- Function: separates supply water (above) from zone water (below) in a relief valve, and follows its stem 5 mm down and back with hardly any resistance.
- Datum: the body's ledge, z up, valve open.
- Body: bore 54 mm above the ledge; chamber 45 mm below it, with a 1 mm rounded edge.
- Cover: a ring of 44 mm bore presses down to z 1.6. Outside, it is 49.8 mm across up to z 6. The diaphragm must hang on it by itself while the cover is lowered.
- Stem: 8 mm across, with two square-edged plates 34 mm across. The gap between them runs from z 2.52 to 3.72, and must seal.
- Reinforcement: a polyester ply 0.3 mm thick, formed to the diaphragm's own line, on the underside.
- Pressure: usually 0.5 bar from above, 12 bar if the zone is empty.
- Water 1 to 70 °C; 20,000 a year.

A flat sheet would have to stretch for 5 mm of stroke; a roll only has to unroll. So the web hangs as a fold in the 5.5 mm gap between plates and chamber, its low point 2.3 mm under the ledge. At 12 bar the fold pulls with 1.2 × 5.5/2 = 3.3 N/mm, which the ply carries. The rubber, 0.8 mm thick over it, only seals. But the lower plate's square edge digs 0.1 mm into the ply where it bends down, and under that pull it can cut the ply. So the plates' designer is asked to round the plates' edges to 0.5 mm, which clears the ply's inside bend of 0.7 mm.

EPDM lasts in warm water. It is compression moulded onto the formed ply, which turns up at its edge into the rim and is anchored there.

The rim is 53.6 mm across and 2 mm thick, so the 1.6 mm left under the cover squeezes it by a fifth. A bead on it rises to z 3.7 and is 49.4 mm inside; it grips the cover's 49.8 mm ring and holds the diaphragm there during assembly.

At the stem a 14 mm bead, 1.5 mm thick with the ply, is squeezed by the same fifth in the 1.2 mm gap.

CAD program (CadQuery, mm):

```python
"""Diaphragm, with the valve open. The body's ledge lies at z = 25 here, not at 0."""

import cadquery as cq

LEDGE = 25
LEDGE_R = 1
CHAMBER_D = 45
PLATE_Z = 26
PLATE_D = 34  # the plates' edges are to be rounded to 0.5, to clear the ply's bend
PLATE_T = 1.52
STEM_COLLAR = 8
WEB_T, FABRIC_T, ROLL_LOW = 0.8, 0.3, 23
RIM_D, RIM_BORE, RIM_T, RIM_BEAD, BEAD_D, BEAD_T = 53.6, 49.4, 2, 3.7, 14, 1.5  # the rim and the middle bead are squeezed by a fifth


def section(*points):
    """Half the section of a round piece about z, from (diameter, z) points."""
    return cq.Workplane("XZ").polyline([(d / 2, z) for d, z in points]).close()


def ring(outside, inside, height):
    """A plain tube, standing on z = 0."""
    return cq.Workplane("XY").circle(outside / 2).circle(inside / 2).extrude(height)


def diaphragm_line(upturn=True):
    """Where the rubber lies on the fabric: flat between the plates, then a roll, then through the rim and up into its bead."""
    middle, rim = PLATE_Z + PLATE_T + FABRIC_T, LEDGE + (RIM_T + FABRIC_T) / 2
    inner, outer, edge = PLATE_D / 2 + 2 * FABRIC_T, CHAMBER_D / 2 - 2 * FABRIC_T, (RIM_BORE + RIM_D) / 4 - FABRIC_T / 2
    points = [(STEM_COLLAR / 2, middle), (inner, middle), (inner + 0.2, ROLL_LOW), (outer - 0.2, ROLL_LOW), (outer, rim), (edge - 0.1, rim), (edge, middle)]
    return points[:6 + upturn], (1, 1.8, 1.8, 1, 0.5)[:4 + upturn]


def beside(line, offset):
    """The start, corner arcs and end of a rounded line, moved to its left by the offset."""
    points, radii = [cq.Vector(*p) for p in line[0]], line[1]
    ways = [(b - a).normalized() for a, b in zip(points, points[1:])]
    lefts = [cq.Vector(-way.y, way.x) for way in ways]
    arcs = []
    for i, radius in enumerate(radii):
        turn = 1 if lefts[i].dot(ways[i + 1]) > 0 else -1
        inward = (ways[i + 1] - ways[i]).normalized()
        centre = points[i + 1] + inward * (2 * radius / (ways[i] + ways[i + 1]).Length)
        reach = turn * radius - offset
        arcs.append((centre - lefts[i] * reach, centre - inward * (turn * reach), centre - lefts[i + 1] * reach))
    return points[0] + lefts[0] * offset, arcs, points[-1] + lefts[-1] * offset


def ply(line, thickness):
    """The half section of a layer on one side of a line: left if the thickness is positive, right if negative."""
    start, arcs, end = beside(line, 0)
    far_start, far_arcs, far_end = beside(line, thickness)
    layer = cq.Workplane("XZ").moveTo(start.x, start.y)
    for a, middle, b in arcs:
        layer = layer.lineTo(a.x, a.y).threePointArc(middle, b)
    layer = layer.lineTo(end.x, end.y).lineTo(far_end.x, far_end.y)
    for a, middle, b in reversed(far_arcs):
        layer = layer.lineTo(b.x, b.y).threePointArc(middle, a)
    return layer.lineTo(far_start.x, far_start.y).close()


def make_diaphragm_fabric():  # polyester, on the low pressure side
    return ply(diaphragm_line(), -FABRIC_T).revolve(360, (0, 0, 0), (0, 1, 0))


web, inside = diaphragm_line(upturn=False), CHAMBER_D + LEDGE_R
rim = section((inside, LEDGE), (RIM_D, LEDGE), (RIM_D, LEDGE + RIM_BEAD), (RIM_BORE, LEDGE + RIM_BEAD), (RIM_BORE, LEDGE + RIM_T), (inside, LEDGE + RIM_T))
diaphragm = (
    ply(web, WEB_T).revolve(360, (0, 0, 0), (0, 1, 0))
    .union(rim.revolve(360, (0, 0, 0), (0, 1, 0)))
    .union(ring(BEAD_D, STEM_COLLAR, BEAD_T - FABRIC_T).translate((0, 0, web[0][0][1])))
    .cut(make_diaphragm_fabric())
)

result = diaphragm
```
